- Foot of a desk ornament: it keeps a tall, light stand upright.
- Datum: the centre of its top face. A steel tube stands there, 44 mm across. Its lowest 0.9 mm is a spigot, 41.6 mm outside and 40 mm inside, which must be centred.
- An M5 x 20 countersunk screw (ISO 10642) comes up the centre from below into a nut. The nut's mouth is 9.2 mm above the spigot's end. It needs 5 mm of thread or more and pulls with 2 kN.
- The screw head may not stand proud: 1 mm felt, 118 mm across, covers the underside.
- Everything above weighs 0.91 kg, with its centre of mass 10 mm off the axis.
- A 3 N sideways push 183 mm above the top face mustn't lift the foot.
- The tube is painted black above its spigot, about 0.08 mm thick, and this part must match it in colour; the clamped joint must stay metal to metal.
- Dry rooms; 2,000 a year.

Tipping sets the size. A steel disc 122 mm across and 5 mm thick weighs 0.45 kg. About the felt's edge, 59 mm out, the weights hold (8.9 N × 49 mm + 4.4 N × 59 mm) / 189 mm = 3.7 N, against the 3 N asked.

S235 plate of stock thickness is laser cut, then finished on a lathe. A recess 42 mm across and 0.7 mm deep centres the spigot with 0.4 mm of play. The spigot is 0.9 mm long, so it stands on the recess floor and the tube's shoulder stays 0.2 mm clear before coating. With 0.08 mm of coat on each part, 0.04 mm is left, so each coat must stay under 0.1 mm there. The recess and the screw's countersink are masked from the powder coat: both are clamped and must stay bare, and 0.08 mm of it under the head would lift the head 0.11 mm, which is 0.03 mm proud of the coated underside.

Underneath, a 90° countersink around a 5.5 mm hole takes the head flush. The screw then enters the nut by 6.5 mm. Both rims are rounded by 1 mm, which leaves a flat 120 mm across for the felt.

The part in FreeCAD (millimetres):

```python
"""Base. The origin is the centre of the underside, 5 mm below the brief's datum; Z points up."""

import FreeCAD as App
import Part
from FreeCAD import Vector

base_d, base_t, base_edge = 122, 5, 1
recess_d = 42
recess_depth = 0.7
screw_d = 5
screw_hole_d = 5.5
head_d = 2.24 * screw_d

disc = Part.makeCylinder(base_d / 2, base_t)
rims = [e for e in disc.Edges if isinstance(e.Curve, Part.Circle)]
disc = disc.makeFillet(base_edge, rims)

recess = Part.makeCylinder(recess_d / 2, recess_depth, Vector(0, 0, base_t - recess_depth))
screw_hole = Part.makeCylinder(screw_hole_d / 2, base_t)
# 90 degree countersink, so the cone is as high as its radius
countersink = Part.makeCone(head_d / 2, 0, head_d / 2)

result = disc.cut(recess).cut(screw_hole).cut(countersink)
Part.show(result)
```
